Soft polyurethane air tubes, 1.2 mm inside and 2.4 mm outside, must join the underside of an aluminium cylinder block in a pipetting head. Design the connector. Each cylinder ends below in a reamed 3.0 mm hole, 5 mm deep, with a 45° lead-in that opens to 3.8 mm at the block's lower face; the piston comes down to 6 mm above the block's lower face. A 1.7 mm port to a pressure sensor enters each cylinder from the side, centred 5.6 mm above that face, and must stay open. The closest cylinders are 5.5 mm apart. Air at up to 0.4 bar above or below ambient must not leak, or the dispensed volume will be wrong, and trapped air should be kept small. Moist air may reach the part. With eight cylinders in each head, 1,200 are wanted a year.

Leakage and dead volume decide the shape. The upper shank is 3.02 mm in diameter and 5 mm long. It presses into the hole with anaerobic sealant and ends 1 mm short of the piston, beside only the lowest 0.25 mm of the sensor port. A collar of 4.5 mm stops it at the right depth and leaves 1 mm to its nearest neighbour. It overlaps the 3.8 mm mouth of the hole by 0.35 mm all round; a collar of 4 mm would overlap it by only 0.1 mm, too little to stop a press fit surely.

Below the collar, a 4.5 mm spigot takes the tube. Its root is 1.6 mm and its barb 1.9 mm, so the 1.2 mm tube stretches over both and grips behind the edge. The end tapers to 1.3 mm. That is still 0.1 mm over the tube's bore, so the end of the tube is first opened on a tapered pin.

Turning from stainless capillary tube gives the 0.8 mm bore without deep drilling, and the steel resists moisture.

The model, in build123d:

```python
"""Barb. Pressed in airtight with anaerobic sealant"""

import math
from build123d import *

def outline(*corners):
    """A sketch through corners (a, b) or (a, b, radius)."""
    with BuildSketch() as sketch:
        with BuildLine():
            Polyline([c[:2] for c in corners], close=True)
        make_face()
        for a, b, r in (c for c in corners if len(c) > 2):
            fillet(sketch.vertices().sort_by_distance((a, b, 0))[0], r)
    return sketch.sketch


def turned(*profile):
    """A solid of revolution about z through (radius, z) corners."""
    with BuildPart() as part:
        revolve(Plane.XZ * outline(*profile), Axis.Z)
    return part.part


nozzle_bore = 0.8
spigot_d = 1.6
barb_d, barb_length = 1.9, 1.7


def spigot(root, end):
    """The corners (radius, z) of a barbed spigot for an air tube, from its root to its bore."""
    way = math.copysign(1, end - root)
    back = end - way * barb_length
    return [(spigot_d / 2, root), (spigot_d / 2, back), (barb_d / 2, back), (barb_d / 2, back + way * 0.3), (spigot_d / 2 - 0.15, end), (nozzle_bore / 2, end)]


result = turned(*spigot(-1.5, -6)[::-1], (2.25, -1.5), (2.25, 0), (1.51, 0), (1.51, 4.6), (1.3, 5), (nozzle_bore / 2, 5))
```
